A 250 g flight battery is strapped to the flat roof of a quadcopter and must not creep forward or back in hard turns. This part lies between battery and roof. Datum: frame centre on the roof, nose towards −y; sizes in mm.

- The roof is 31 wide between y = −12 and 18, and about 29 wide at y = 33, narrowing to 27 at the rear.
- Screw heads, 5.6 across, lie flush at (±14.5, ±25) and must stay within reach of a key.
- The roof has openings to be kept open: two lengthwise slots, 20 × 4.5, centred at (±7.8, 5.5), and a slanted window on the centre line from y = 19 to 46. Further windows lie ahead of y = −7.5 and behind y = 51, on both sides of the centre line.
- Two straps, 16 wide, cross it at y = −3 and 37.
- The battery presses down with up to 20 N.
- 800 a year, without costly tooling.

Grip is the whole job, so the pad is rubber: a 3 mm adhesive-backed sheet. A laser engraves and cuts it in one go, which needs no tool at 800 a year.

Two sets of grooves, 0.3 mm wide and 0.3 mm deep at 1.5 mm pitch, cross at 45° to the craft's length. They leave small diamonds with edges facing both forward and back, the ways the battery tries to creep.

The pad is about 79 mm long and 29.4 mm wide, so it stays just inside the roof's edges where the straps pull the battery down. At y = 25 it narrows to 19.6 mm, which leaves the two screw heads there free for a key. It tapers to a short nose ahead and a narrow tongue behind, between the roof's windows. The slots and the slanted window are cut through to match the roof.

CAD program (CadQuery, mm):

```python
"""Battery pad."""

import math

import cadquery as cq

DECK_SLOT = (7.8, 5.5, 20, 4.5)  # x, y, length, width: a pair through top plate and battery pad
DECK_WINDOW = [(3.8, 19, 1.2), (3.8, 38, 2), (-3.8, 46, 1.2), (-3.8, 27, 2)]
PAD_T = 3
PAD_HALF = [(1.5, -17.2, 2), (14.7, -1, 3), (14.7, 19, 1), (9.8, 22.5, 2), (9.8, 27.5, 2), (14.7, 31, 1), (14, 44, 3), (4, 56, 3), (3.5, 62, 2)]
PAD_PITCH, PAD_LINES, PAD_MIDDLE = 1.5, 45, 22  # diamond grip pattern
PAD_GROOVE = (0.3, 0.3)  # width, depth


def outline(corners):
    """A closed wire with rounded corners."""
    points = [cq.Vector(x, y) for x, y, _ in corners]
    wire = cq.Workplane("XY")
    for i, (_, _, radius) in enumerate(corners):
        corner = points[i]
        back = (points[i - 1] - corner).normalized()
        ahead = (points[(i + 1) % len(points)] - corner).normalized()
        half_angle = back.getAngle(ahead) / 2
        setback = radius / math.tan(half_angle)
        start = corner + back * setback
        middle = corner + (back + ahead).normalized() * (radius / math.sin(half_angle) - radius)
        end = corner + ahead * setback
        wire = wire.lineTo(start.x, start.y) if i else wire.moveTo(start.x, start.y)
        wire = wire.threePointArc((middle.x, middle.y), (end.x, end.y))
    return wire.close()


def flipped(corners):
    return [(-x, *rest) for x, *rest in reversed(corners)]


def whole(half):
    return half + flipped(half)


def pair(x, y):
    return [(x, y), (-x, y)]


def deck_openings(height):
    """The openings that top plate and battery pad share."""
    x, y, length, width = DECK_SLOT
    slots = cq.Workplane("XY").pushPoints(pair(x, y)).slot2D(length, width, 90).extrude(height)
    return slots.union(outline(DECK_WINDOW).extrude(height))


width, depth = PAD_GROOVE
pad = outline(whole(PAD_HALF)).extrude(PAD_T).cut(deck_openings(PAD_T))
for turn in (45, -45):
    grooves = (
        cq.Workplane("XY", origin=(0, PAD_MIDDLE, PAD_T))
        .transformed(rotate=(0, 0, turn))
        .rarray(PAD_PITCH, 1, PAD_LINES, 1)
        .box(width, PAD_LINES * PAD_PITCH, 2 * depth)
    )
    pad = pad.cut(grooves)

result = pad
```
